The iron core of a single-phase fan motor is a stack of sheets, at most 9 mm high, and this is the repeated sheet: 15 to a motor, 1.5 million a year, with a different sheet to close each stack. It goes on a brass tube with an 11.53 mm land and stands inside a four-pole ring magnet with a 41 mm bore, which turns round it at up to 4,000 rpm. Four coils, each of 70 turns of 0.35 mm wire, are wound on it from outside over plastic liners about 1 mm thick; the sheets must hold together before winding, and the magnet must always come to rest off dead centre, as the motor can't start from there.

Four magnet poles at 4,000 rpm give 133 Hz, for which ordinary 0.5 mm electrical steel, M400-50A, will do; sixteen sheets make 8 mm. The sheet is stamped from strip.

Four teeth, 5 mm wide, match the four poles. The slots run from 9 to 17.3 mm radius and open outward through 2.2 mm mouths, through which the wire is laid. Their corners have 1.3 mm radii, which suits the punch.

Each pole face falls from about 20 to 18.9 mm radius along its length. The air gap so widens from about 0.5 to 1.6 mm, and the magnet settles to one side of dead centre.

The 11.5 mm bore is 0.03 mm tight on the tube's land. Four half-sheared pegs of 1.5 mm stand 0.25 mm proud and press into 1.48 mm recesses in the next sheet, so the stack leaves the die in one piece.

The model, in CadQuery:

```python
"""Lamination. The end sheet has holes in place of pegs: it takes the pegs below it, and gives the next pack no hold."""

from math import cos, radians, sin
import cadquery as cq

POLES = 4
SHEET_T = 0.5
STATOR_R = 20
GAP_TAPER = 1.1
STACK_BORE, YOKE_R, SHOE_R, TOOTH_W, SLOT_MOUTH, SLOT_CORNER = 11.5, 9, 17.3, 5, 2.2, 1.3
DIMPLE_D, DIMPLE_SEAT_D, DIMPLE_H, DIMPLE_R = 1.5, 1.48, 0.25, 9  # half-sheared pegs lock each sheet into the next
UP = (True, True, False)


def polar(r, angle):
    return (r * cos(radians(angle)), r * sin(radians(angle)))


def slots(inset):
    """The winding slots, narrowed by inset all round."""
    tooth = cq.Workplane("XY").box(2 * STATOR_R, TOOTH_W + 2 * inset, SHEET_T, centered=UP)
    return (
        cq.Workplane("XY")
        .circle(SHOE_R - inset)
        .circle(YOKE_R + inset)
        .extrude(SHEET_T)
        .cut(tooth)
        .cut(tooth.rotate((0, 0, 0), (0, 0, 1), 90))
        .edges("|Z")
        .fillet(SLOT_CORNER - inset)
    )


end = False

# each shoe falls back toward one end, so that the rotor parks off dead centre
outline = cq.Workplane("XY").moveTo(*polar(STATOR_R - GAP_TAPER, -45))
for a in range(0, 360, 360 // POLES):
    outline = outline.threePointArc(polar(STATOR_R - GAP_TAPER / 2, a), polar(STATOR_R, a + 45))
    outline = outline.lineTo(*polar(STATOR_R - GAP_TAPER, a + 45))

mouths = (
    cq.Workplane("XY")
    .polarArray(SHOE_R + 1, 45, 360, POLES)
    .rect(6, SLOT_MOUTH)
    .extrude(SHEET_T)
)

sheet = (
    outline.close()
    .extrude(SHEET_T)
    .cut(slots(0))
    .cut(mouths)
    .edges("|Z")
    .filter(lambda e: abs(abs(e.Center().x) - abs(e.Center().y)) < SLOT_MOUTH)
    .fillet(0.4)
    .cut(cq.Workplane("XY").circle(STACK_BORE / 2).extrude(SHEET_T))
)

dimples = cq.Workplane("XY").polarArray(DIMPLE_R, 0, 360, POLES)
if end:
    sheet = sheet.cut(dimples.circle(DIMPLE_SEAT_D / 2).extrude(SHEET_T))
else:
    sheet = sheet.union(dimples.circle(DIMPLE_D / 2).extrude(SHEET_T + DIMPLE_H))
    sheet = sheet.cut(dimples.circle(DIMPLE_SEAT_D / 2).extrude(DIMPLE_H))

result = sheet
```
